- A gear rack lifts the arm of a palletizer. This part carries the rack on the front of a welded hollow-section column that isn't straight by itself.
- Datum: the foot of the column's front face. The rack's screw line is upright, and heights count from the foot.
- Rack: 29 × 29 mm, 2,309 long; 19 M8 screws at 125 mm pitch, the lowest at 117 mm, each reaching 15 mm below the rack's back.
- The rack's back lies 24.5 mm in front of the column's face, and wants a seat flat within 0.02 mm.
- A pinion runs 0.5 mm in front of that plane; its teeth come within 14 mm of the screw line.
- Load: 10 kN along the rack at peak, 3.6 kN sideways.
- The rack is set parallel to a rail at assembly and must then keep its place.
- Needed: 60 a year.

The flatness asked for can't survive welding, so the seat is made afterwards. Bright square bar in S235 is sawn to 2,380 mm and clamped face down on the flat welding table. The column is shimmed and stitch welded to it there, and stress relieved with it. A hollow section may be bowed by 0.15 % of its length, 3.6 mm here; the shims keep that out of the seat, which has only 0.5 mm to give. The bar is then milled and ground to 24.5 mm, together with the column's other seats.

The bar is 25 mm wide, centred on the screws. Its edge is thus 12.5 mm from the screw line, 1.5 mm behind the pinion's tooth tips, so the pad stays out of their way even if the pinion sits slightly deep.

Nineteen M8 threads go right through and give each screw its 15 mm. Clamped, they carry the 10 kN by friction.

A single 8 mm dowel, 147 mm above the foot, fixes the rack lengthwise. Its hole is reamed through the rack once that has been set parallel, 0.03 mm under size for a press fit. A second dowel isn't needed to hold the direction, as the row of screws does that.

CAD program (CadQuery, mm):

```python
"""Rack pad, lying on its back: z = 0 is the column's face, x = 0 the screw line, and +Y points up the column, from 1,200 mm above its foot."""

import cadquery as cq

PRESS = 0.03
GRIND = 0.5  # taken off stock plate and bar where a face seats


def row_of(count, pitch, middle=0.0):
    return [middle + pitch * (k - (count - 1) / 2) for k in range(count)]


FLOOR_T = 25
DRUM_H = 155
DECK_T = 25
SEAT_DEPTH = 2
DECK_Z = FLOOR_T + DRUM_H
DECK_TOP = DECK_Z + DECK_T
RING_H = 56
RING_Z = DECK_TOP - SEAT_DEPTH
TABLE_T = 25
TABLE_Z = RING_Z + RING_H - SEAT_DEPTH
TABLE_TOP = TABLE_Z + TABLE_T
PAD_L = 2380  # milled and ground on the welded column, once that is stress relieved
PAD_Z = TABLE_TOP + 10 + PAD_L / 2
RACK_PAD_W, RACK_PAD_T = 25, 25 - GRIND
RACK_Z = 1524
RACK_HOLES = row_of(19, 125)
RACK_DOWEL = -1095

RACK_PAD_HOLES = [(0, RACK_Z - PAD_Z + s) for s in RACK_HOLES]  # its screws stand on x = 0

result = (
    cq.Workplane("XY")
    .box(RACK_PAD_W, PAD_L, RACK_PAD_T, centered=(True, True, False))
    .faces(">Z")
    .workplane(origin=(0, 0, 0))
    .pushPoints(RACK_PAD_HOLES)
    .hole(8)
    .faces(">Z")
    .workplane(origin=(0, 0, 0))
    .pushPoints([(0, RACK_Z - PAD_Z + RACK_DOWEL)])
    .hole(8 - PRESS)
)
```
